Please design the housing in which a wafer prealigner's spindle turns, at up to 60 rpm. It also passes vacuum, 60 kPa below atmosphere, into the turning spindle.

Heights are from the plate's drive face, positive away from the wafer; x points to the motor.

- Plate: 19 mm thick, 28 mm bore (30 mm from the drive face down to -7.5 mm, so that a seal on the spigot passes clear of the gallery's mouth), M4 threads at radius 26 mm (0, 120, 240°), a face O-ring of 32 mm bore. Its vacuum gallery opens into the bore at -5 mm, toward -45°.
- Bearings: 6900 (22 x 6) from -19 mm; 608 (22 x 7) from 40.7 mm, with a wave washer 1 mm high under its outer ring.
- Spindle: 9.98 mm between -13 and 4 mm.
- Motor plate: seated at 48 mm, M3 at radius 14.25 mm, same angles.
- Lift rods, 5 mm, at (0, ±25); their 7 mm springs stand at height 5 mm.
- Sensor post: M3 at (13.3, 26.7), (11.9, 18.9).
- Cable clip: M3 at (19, -14), on the flange.

A cover leaves 35 mm radius. 300 yearly.

Two jobs meet here: holding two bearings in line and leading vacuum into a turning shaft. Both are round work, so the housing is turned from 6061 bar.

The bearings' middles lie 60 mm apart, which steadies the chuck. The 6900 is pressed into a 21.992 mm bore. The 608 slides in 22.02 mm, because the wave washer has to push its outer ring to preload the pair.

Vacuum enters through a 3 mm cross hole into a ring channel 4 mm wide, so the spindle's port is fed at every angle. An O-ring on each side seals the channel. Their grooves are 12.68 mm across: (12.68 - 9.98)/2 = 1.35 mm for a 1.5 mm cord, a squeeze of 10% that keeps friction low. Outside, a third O-ring on the spigot at -10.5 mm and the plate's face ring enclose the gallery's mouth.

The flange, 66 x 5 mm, reaches past the lift rods, so it seats their springs and the sensor post as well.

The part in build123d (millimetres):

```python
"""Spindle housing, in the drive frame: z = 0 at the plate's drive face, on the spindle's axis, x toward the motor."""

import math
from build123d import *

DRIVE_ANGLE = -45
PITCH = {1.6: 0.35, 2: 0.4, 2.5: 0.45, 3: 0.5, 4: 0.7, 5: 0.8}
CLEARANCE = {1.6: 1.8, 2: 2.4, 2.5: 2.9, 3: 3.4, 4: 4.5, 8: 8.4}
RING_PRESS = 0.008
PLATE_T = 19
PORT_Z = -5
SPINDLE_D = 10
NOSE_BEARING = (10, 13.8, 22, 6)
TAIL_BEARING = (8, 12.5, 22, 7)
HOUSING_D, HOUSING_H, SPIGOT_D, HOUSING_RELIEF_D = 35, 48, 28, 16
HOUSING_FLANGE_D, HOUSING_FLANGE_T, HOUSING_PORT_D = 66, 5, 3
NOSE_TOP, TAIL_TOP = NOSE_BEARING[3] - PLATE_T, HOUSING_H - 0.3
TAIL_Z = TAIL_TOP - TAIL_BEARING[3]
SEAL_GROOVE_W = 2
SEAL_GROOVE_DEPTH = 1.2
ROTARY_SEAL_Z, ROTARY_GROOVE_D, CHANNEL_W = (PORT_Z - 4.5, PORT_Z + 4.5), 12.68, 4  # squeezed 10%; they run in PFPE grease on a hardened journal
SEAL_LAND_D, SEAL_LAND_TOP = 10.2, 3
SPIGOT_SEAL_Z = -10.5
HOUSING_SCREW_R, HOUSING_SCREW_ANGLES = 26, (0, 120, 240)
TOP_SCREW_R, TOP_SCREW_ANGLES = 14.25, (0, 120, 240)
WAVE_GAP = 1
SLOT_SENSOR_HOLES = [(-4, 0), (4, 0)]
SLOT_SENSOR_BEAM = 11
LIFT_SENSOR_ANGLE = 80
LIFT_R = 25
FLAG_OFFSET = 1.75
LIFT_RODS = [(0, -LIFT_R), (0, LIFT_R)]
ROD_HOLE_D = 5.5
CLIP_REACH = 7.5
HOUSING_CLIP = (19, -21.5)
Y = Vector(0, 1, 0)
Z = Vector(0, 0, 1)
UPRIGHT = (Align.CENTER, Align.CENTER, Align.MIN)


def aim(at, way, across=None):
    """A place at a point, with its z along way and its x along across."""
    return Plane(origin=at, x_dir=across, z_dir=way).location


def polar(radius, angle):
    return radius * math.cos(math.radians(angle)), radius * math.sin(math.radians(angle))


def both(width, middle=0):
    return middle - width / 2, middle + width / 2


def core_drill(d, pitch):
    return round((d - pitch) * 20) / 20


ON_HOUSING_CLIP = aim((*HOUSING_CLIP, HOUSING_FLANGE_T), Z, Y)  # in the drive frame
ON_POST = Location((*LIFT_RODS[1], HOUSING_FLANGE_T), LIFT_SENSOR_ANGLE) * Location((0, -SLOT_SENSOR_BEAM - FLAG_OFFSET, 0))  # in the drive frame
TO_GALLERY = (*polar(1, -90 - DRIVE_ANGLE), 0)  # in the drive frame


def turned(profile, mode=Mode.ADD):
    """A profile of (radius, z) points, revolved about z."""
    with BuildPart(mode=Mode.PRIVATE) as body:
        with BuildSketch(Plane.XZ):
            Polygon(*profile, align=None)
        revolve(axis=Axis.Z)
    add(body.part, mode=mode)


def groove(inside, outside, z):
    """A ring groove about z, between two diameters."""
    turned([(inside / 2, z[0]), (outside / 2, z[0]), (outside / 2, z[1]), (inside / 2, z[1])], Mode.SUBTRACT)


def boss(at, way, d, length, mode=Mode.ADD):
    with Locations(aim(at, way)):
        Cylinder(d / 2, length, align=UPRIGHT, mode=mode)


def drill(at, way, d, depth):
    boss(at, way, d, depth, Mode.SUBTRACT)


def tap(at, way, d, depth, pitch=None):
    """A blind thread; its core hole runs on for the tap's lead."""
    pitch = pitch or PITCH[d]
    drill(at, way, core_drill(d, pitch), depth + 2 * pitch)
    drill(at, way, d, depth)


spigot, relief, land = SPIGOT_D / 2 - 0.02, HOUSING_RELIEF_D / 2, SEAL_LAND_D / 2
nose, tail = (NOSE_BEARING[2] - RING_PRESS) / 2, TAIL_BEARING[2] / 2 + 0.01  # the tail bearing slides under its wave washer
flange, body, floor = HOUSING_FLANGE_D / 2, HOUSING_D / 2, TAIL_Z - WAVE_GAP
with BuildPart() as housing:
    turned([(spigot - 0.5, -PLATE_T), (spigot, 1 - PLATE_T), (spigot, 0), (flange, 0), (flange, HOUSING_FLANGE_T - 0.5), (flange - 0.5, HOUSING_FLANGE_T),
            (body + 0.3, HOUSING_FLANGE_T), (body, HOUSING_FLANGE_T + 0.3), (body, HOUSING_H - 0.5), (body - 0.5, HOUSING_H),
            (tail + 0.3, HOUSING_H), (tail, HOUSING_H - 0.6), (tail, floor), (relief, floor), (relief, SEAL_LAND_TOP),
            (land, SEAL_LAND_TOP), (land, NOSE_TOP + 1.5), (land + 0.3, NOSE_TOP + 1), (nose - 1.5, NOSE_TOP + 1), (nose - 1.5, NOSE_TOP),
            (nose, NOSE_TOP), (nose, 0.6 - PLATE_T), (nose + 0.3, -PLATE_T)])
    for z in ROTARY_SEAL_Z:
        groove(SPINDLE_D, ROTARY_GROOVE_D, both(SEAL_GROOVE_W, z))
    groove(SPINDLE_D, ROTARY_GROOVE_D, both(CHANNEL_W, PORT_Z))  # ring channel
    groove(SPIGOT_D - 2 * SEAL_GROOVE_DEPTH, SPIGOT_D, both(SEAL_GROOVE_W, SPIGOT_SEAL_Z))
    drill((0, 0, PORT_Z), TO_GALLERY, HOUSING_PORT_D, SPIGOT_D)
    for angle in HOUSING_SCREW_ANGLES:
        drill((*polar(HOUSING_SCREW_R, angle), 0), Z, CLEARANCE[4], HOUSING_FLANGE_T)
    for at in LIFT_RODS:
        drill((*at, 0), Z, ROD_HOLE_D, HOUSING_FLANGE_T)
    for angle in TOP_SCREW_ANGLES:
        tap((*polar(TOP_SCREW_R, angle), HOUSING_H), -Z, 3, 7)
    with Locations(ON_POST), Locations(SLOT_SENSOR_HOLES):
        drill((0, 0, 0), -Z, 3, HOUSING_FLANGE_T)
    with Locations(ON_HOUSING_CLIP):
        drill((CLIP_REACH, 0, 0), -Z, 3, HOUSING_FLANGE_T)

result = housing.part
```
